This piece closes the round service opening under a robot's base and holds the foot of the bracket that anchors the cables on the turning axis.

Work from that axis, looking up from below. The opening is 200 mm across, inside a milled recess of 240 mm. Six M6 threads stand evenly on a 218 mm circle, two of them on the x axis. The seat faces down, 15 mm above the floor, and carries a gasket squeezed to 0.8 mm. The bracket stands on the inner side, with two M5 screws at x -29, y 5 and 35 that reach 5 mm past its foot. They go in with thread locker, which also seals their threads.

The cables twist by half a turn each way above the bracket and pull only lightly. Coolant may stand on the floor. We need 1,500 a year.

A flat disc does it all: mild steel S235, laser-cut, tapped in a jig, and zinc-plated against the wet floor.

At 4 mm it is stiff enough to press a soft gasket between screws 109 mm apart. It also gives the bracket's M5 screws five turns of thread, so no nuts are needed on the side that nobody can reach once the robot stands.

The disc is 236 mm across, which leaves 2 mm all round in its recess. The six holes are 6.6 mm.

Gasket and plate end 10.2 mm above the floor. Low button heads, 3.3 mm high, still clear it by about 7 mm, so the base rests on its feet alone.

The part in FreeCAD (millimetres):

```python
"""Bottom plate. z = 0 is its inner face, on the gasket; +Z points down to the floor."""

import math
import FreeCAD as App
import Part
from FreeCAD import Vector


def polar(r, angle):
    return r * math.cos(math.radians(angle)), r * math.sin(math.radians(angle))


def ring(count, d):
    return [polar(d / 2, 360 * k / count) for k in range(count)]


CLEAR = {3: 3.4, 4: 4.5, 5: 5.5, 6: 6.6, 8: 9, 10: 11, 12: 13.5, 16: 18.5}
LARGE_CLIP = {"d": 17, "reach": 20}
CLIP_BAND = 2.5
HARNESS_BRACKET = {"short": 18, "holes": 30}
HATCH_D, HATCH_SCREWS = 236, ring(6, 218)
HATCH_TAPS = [(-LARGE_CLIP["d"] / 2 - CLIP_BAND - HARNESS_BRACKET["short"], LARGE_CLIP["reach"] + side * HARNESS_BRACKET["holes"] / 2) for side in (1, -1)]
PLATE_THICK = 4
PLATE_CUTS = [(HATCH_SCREWS, CLEAR[6]), (HATCH_TAPS, 5)]  # spots, d

plate = Part.makeCylinder(HATCH_D / 2, PLATE_THICK)
holes = [Part.makeCylinder(d / 2, PLATE_THICK + 2, Vector(x, y, -1)) for spots, d in PLATE_CUTS for x, y in spots]
plate = plate.cut(holes)

result = plate
Part.show(result)
```
